- Hinged socket at a crawler's tail; the cable's plug locks into it. Folds from level to 90 degrees up, with a stop at each end.
- Datum: the fold axis, distances rearward. The clevis is 19 mm wide, its floor 12 mm under the axis and its back 12 mm ahead of it.
- Two bushes, 10 mm outside with 14 × 1 mm flanges, carry it. Outside each flange a spring takes 1.05 mm.
- A 3.5 mm wire hose comes in between the bushes and ends in the socket.
- Plug: 19.96 mm nose reaching in to 17.2 mm, flange face at 35 mm with an O-ring 19.5 × 1.5 under it, and a nut M28 × 1.5 threaded from 25 to 35 mm.
- Contact insert: 12.5 mm across, its back at 14 mm, with a 3.2 mm locating rib 5.4 mm above the axis. Key pin: 2.5 × 12 mm, 8.6 mm below the axis, ending at 24.5 mm.
- 1,000 N straight back; under water to 5 m. 300 a year.

Hinge, plug seat and seal have to line up, so I turn the whole socket from one 316 bar and mill the tongue afterwards.

The tongue is 14.9 mm wide: the 19 mm clevis less two flanges and two springs. A slot splits it into two 4 mm prongs, so the hose can bend between them as the socket folds. Across the bush holes each prong keeps (24 - 10) × 4 = 56 mm², or 9 MPa under half the pull.

Its flanks are flat, 12 mm above and below the axis, with a rounded end. Level, the lower flank lies on the clevis floor; at 90 degrees the upper one meets its back. No separate stops are needed.

The bore is 20 mm with its floor at 17 mm. A groove at the mouth, 1.15 mm deep, squeezes the O-ring by 23 %. The key pin is pressed into the floor, and a notch clocks the insert. A 9 mm well behind it takes the resin that holds the hose.

The model, in CadQuery:

```python
"""Cable socket. The fold axis is X through the origin; Y is up, Z rearward."""

import cadquery as cq

PRESS = 0.02  # interference of the key pin
GROOVE_D = 1.15
BUSH_D = 10
EAR_T = 4
TONGUE_X = 7.45
TONGUE_R = 12
RING_R = 16
RING_AT = 16
SOCKET_D, SOCKET_FLOOR, SLOT_END, POT_D, FACE_GLAND_R, CABLE_END = 20, 17, 8, 9, 12, 35
KEY_D = 2.5
KEY_AT = 12.5
KEY_Y = -8.6
INSERT_D = 12.5
INSERT_SEAT = 3
RIB_D = 3.2
RIB_AT = 5.4
INSERT_BACK = SOCKET_FLOOR - INSERT_SEAT
SOCKET_BORE = [(INSERT_D / 2, SOCKET_FLOOR), (INSERT_D / 2, INSERT_BACK), (POT_D / 2, INSERT_BACK), (POT_D / 2, 6.5), (0, 6.5)]
MOUTH = [(FACE_GLAND_R, 0), (FACE_GLAND_R, -GROOVE_D), (10.2, -GROOVE_D), (SOCKET_D / 2, -GROOVE_D - 0.5)]
CABLE_SOCKET = [(0, -TONGUE_R), (RING_R, -TONGUE_R), (RING_R, 23), (12.9, 23), (12.9, 26), (14, 26), (14, CABLE_END - 1), (13, CABLE_END), *[(r, CABLE_END + z) for r, z in MOUTH], (SOCKET_D / 2, SOCKET_FLOOR), *SOCKET_BORE]  # M28 x 1.5


def tongue(body):
    """Cuts a turned socket's forked tongue, whose upper flank meets the back of the clevis."""
    heel = TONGUE_R - 0.2
    side = (
        cq.Workplane("YZ")
        .moveTo(-TONGUE_R, RING_AT)
        .lineTo(-TONGUE_R, 0)
        .tangentArcPoint((heel - TONGUE_R, -heel), relative=False)
        .lineTo(TONGUE_R - heel, -heel)
        .tangentArcPoint((TONGUE_R, 0), relative=False)
        .lineTo(TONGUE_R, RING_AT)
        .lineTo(30, RING_AT)
        .lineTo(30, 40)
        .lineTo(-30, 40)
        .lineTo(-30, RING_AT)
        .close()
        .extrude(20, both=True)
    )
    cheek_x = (TONGUE_X + 20) / 2
    cheeks = (
        cq.Workplane("XY")
        .workplane(offset=RING_AT)
        .pushPoints([(cheek_x, 0), (-cheek_x, 0)])
        .rect(20 - TONGUE_X, 40)
        .extrude(-30)
    )
    slot = cq.Workplane("XY").workplane(offset=SLOT_END).rect(2 * (TONGUE_X - EAR_T), 40).extrude(-22)
    bush = cq.Workplane("YZ").circle(BUSH_D / 2).extrude(TONGUE_X, both=True)
    return body.intersect(side).cut(cheeks).cut(slot).cut(bush)


def rib_notch(body):
    """Clocks a contact insert by its rib."""
    rib = (
        cq.Workplane("XY", origin=(0, RIB_AT, INSERT_BACK))
        .circle(RIB_D / 2)
        .extrude(SOCKET_FLOOR - INSERT_BACK)
    )
    return body.cut(rib)


def key_seat(body):
    depth = SOCKET_FLOOR - KEY_AT
    for d, deep in ((KEY_D - PRESS, depth), (KEY_D - 0.15, depth + 0.6)):
        body = body.cut(cq.Workplane("XY", origin=(0, KEY_Y, SOCKET_FLOOR)).circle(d / 2).extrude(-deep))
    return body


piece = cq.Workplane("XZ").polyline(CABLE_SOCKET).close().revolve(360, (0, 0, 0), (0, 1, 0))
piece = tongue(piece)
piece = rib_notch(piece)
piece = key_seat(piece)

result = piece
```
